The toy's cell lives in a module that the owner clicks into the belly from below and pulls out with finger and thumb. You design its case; a 1.2 thick lid is welded on top. Datum: the belly's underside, midway between the toy's four ducted rotors; y forward, z up.

The bay runs from y -15.7 to 20.4, with its roof at z 8.7. Its corners are cut by arcs of radius 32 about (±35, ±38.25). At x ±18 the belly's floor, 1 thick, offers an edge to hold on to from above. The hull lies below z -6.

Inside goes a pouch cell 25 wide, 30 long and 10 thick, 15 g, with a 3 mm sealed lip at its front. It needs room to swell. Ahead of it is a board 13 wide, from y 13.5 to 18.7, underside at z 1.2, which takes the push of the plug.

It gets wet and falls 0.85 m. The mould has no side actions. 50,000 a year.

Latches that are pinched daily and a lid that is welded both point to ABS. The case is an open box, moulded along z, with 1 mm walls.

It is 29.8 wide and 35.5 long, with 0.3 of play at each end of the bay and its corners hollowed to radius 32.45 to pass the arcs. Its floor is at z -5.3 and its rim at 7.4, so the lid ends 0.1 under the roof. Inside, the height is 11.7, which leaves 1.7 over the cell for tape and swelling.

An arm 1.45 thick runs forward along each side, with a gap of 1.4 behind it. Its barb reaches x 18.65 and sits 0.65 over the floor's edge. The whole barb must clear, and its near end is 12 from the root, so a pinch strains the arm by 1.5 x 1.45 x 0.65 / 12² = 1.0 %. Pressed on until its tip, 16 from the root, meets the case, it is strained by 1.5 x 1.45 x 1.4 / 16² = 1.2 %. ABS yields at over 2 %, so the arm is fit for daily use. The arms reach below the belly, where fingers find them.

Two ribs at the front carry the board, and are notched for the cell's lip.

The part in CadQuery (millimetres):

```python
"""Battery case. Here z is counted from 23 below the belly's underside."""

import math
import cadquery as cq

TRACK = 35  # centre plane to each rotor
FRONT_Y = 35
TILT_Y = -41.5
MID_Y = (FRONT_Y + TILT_Y) / 2  # middle of the four rotors in flight
WALL = 1
DRAFT = 0.7
BELLY_Z = 23
CELL = (25, 30, 10)
CELL_AFT = -14
TERRACE = (3, 0.6)  # length, thickness: the pouch's seal, from which the tabs come
CASE_WALL = WALL
CASE_Z = 17.7
CASE_H = 12.7
LID_T = 1.2
CASE_X, CASE_Y, CASE_SCOOP_R = 14.9, (-15.4, 20.1), 32.45  # y from the middle of the rotors
LEAD_IN = 0.8
LATCH_X = 16.3
LATCH_T = 1.45
LATCH_Y = (-9.5, 8.5)
LATCH_ROOT = 2
LATCH_BARB, LATCH_BARB_W = 0.9, 4


def box(x0, y0, x1, y1):
    return (
        cq.Sketch()
        .push([((x0 + x1) / 2, (y0 + y1) / 2)])
        .rect(x1 - x0, y1 - y0)
        .reset()
    )


def both_sides(part):
    return part.union(part.mirror("YZ"))


def drafted(plan, z0, z1, angle):
    """A plan, given as a function of its inset, lofted from z0 to z1, up or down; it narrows on the way by the draft angle."""
    inset = abs(z1 - z0) * math.tan(math.radians(angle))
    return (
        cq.Workplane("XY")
        .placeSketch(
            plan(0).moved(cq.Location(cq.Vector(0, 0, z0))),
            plan(inset).moved(cq.Location(cq.Vector(0, 0, z1))),
        )
        .loft(ruled=True)
    )


def block(x0, y0, x1, y1, z0, z1, angle):
    return drafted(lambda i: box(x0 + i, y0 + i, x1 - i, y1 - i), z0, z1, angle)


DUCT_CENTRES = [(side * TRACK, y) for side in (1, -1) for y in (FRONT_Y, TILT_Y)]


def diamond(x, y0, y1, radius, shift=0.0):
    """A rectangle, hollowed about the four ducts."""
    return (
        box(-x, y0, x, y1)
        .push([(cx, cy - shift) for cx, cy in DUCT_CENTRES])
        .circle(radius, mode="s")
        .reset()
    )


CASE_RIM = CASE_Z + CASE_H
SOCKET_H, GUARD_T = 6.6, 0.8  # battery socket, and the protection board that carries it
GUARD_Z = CASE_RIM + LID_T - SOCKET_H - GUARD_T
CATCH_Z = BELLY_Z + WALL + 0.1
CELL_FORE = CELL_AFT + CELL[1]
GUARD_Y = (CELL_FORE - TERRACE[0] + 0.5, CASE_Y[1] - CASE_WALL - 0.4)


def case_plan(inset=0.0):
    return (
        diamond(CASE_X - inset, CASE_Y[0] + inset, CASE_Y[1] - inset, CASE_SCOOP_R + inset, MID_Y)
        .vertices()
        .fillet(1.3 - inset)
        .reset()
    )


def latch():
    """An arm that runs forward along the case; finger and thumb pinch the two arms under the belly to free their barbs."""
    face, (aft, tip) = LATCH_X + LATCH_T, LATCH_Y
    arm = [
        (LATCH_X - 0.1, CASE_RIM),
        (face - LEAD_IN, CASE_RIM),
        (face - 0.1, CASE_RIM - 2 * LEAD_IN),
        (face, CATCH_Z),
        (face - 0.07, CASE_Z),
        (LATCH_X + 0.05, CASE_Z),
    ]
    barb = [
        (face - 0.5, CATCH_Z + 2.6),
        (face - 0.05, CATCH_Z + 2.6),
        (face + LATCH_BARB, CATCH_Z + 0.4),
        (face + LATCH_BARB, CATCH_Z),
        (face - 0.5, CATCH_Z),
    ]
    root = block(CASE_X - CASE_WALL / 2, aft, LATCH_X + 0.4, aft + LATCH_ROOT, CASE_RIM, CASE_Z, DRAFT)
    hook = (
        cq.Workplane("XZ", origin=(0, tip - LATCH_BARB_W / 2, 0))
        .polyline(barb)
        .close()
        .extrude(LATCH_BARB_W / 2, both=True)
    )
    return (
        cq.Workplane("XZ")
        .polyline(arm)
        .close()
        .extrude(20, both=True)
        .union(root)
        .union(hook)
        .intersect(block(0, aft, 30, tip, CASE_RIM, CASE_Z, DRAFT))
    )


def case_room(inset=CASE_WALL):
    return drafted(lambda i: case_plan(inset + i), CASE_RIM + 0.5, CASE_Z + inset, DRAFT)


def make_battery_case():
    case = drafted(case_plan, CASE_RIM, CASE_Z, DRAFT).cut(case_room())
    case = case.union(both_sides(latch()))
    # two ribs keep the cell in place under its terrace, and carry the socket's board ahead of it
    rib = block(
        1.5, GUARD_Y[0], 1.5 + CASE_WALL, CASE_Y[1] - CASE_WALL / 2,
        GUARD_Z, CASE_Z + CASE_WALL / 2, -DRAFT,
    )
    notch = block(
        -4, CELL_FORE - 2 * TERRACE[0], 4, CELL_FORE + 0.4,
        GUARD_Z - 1.5, GUARD_Z + 1, -DRAFT,
    )
    return case.union(both_sides(rib)).cut(notch)


result = make_battery_case()
```
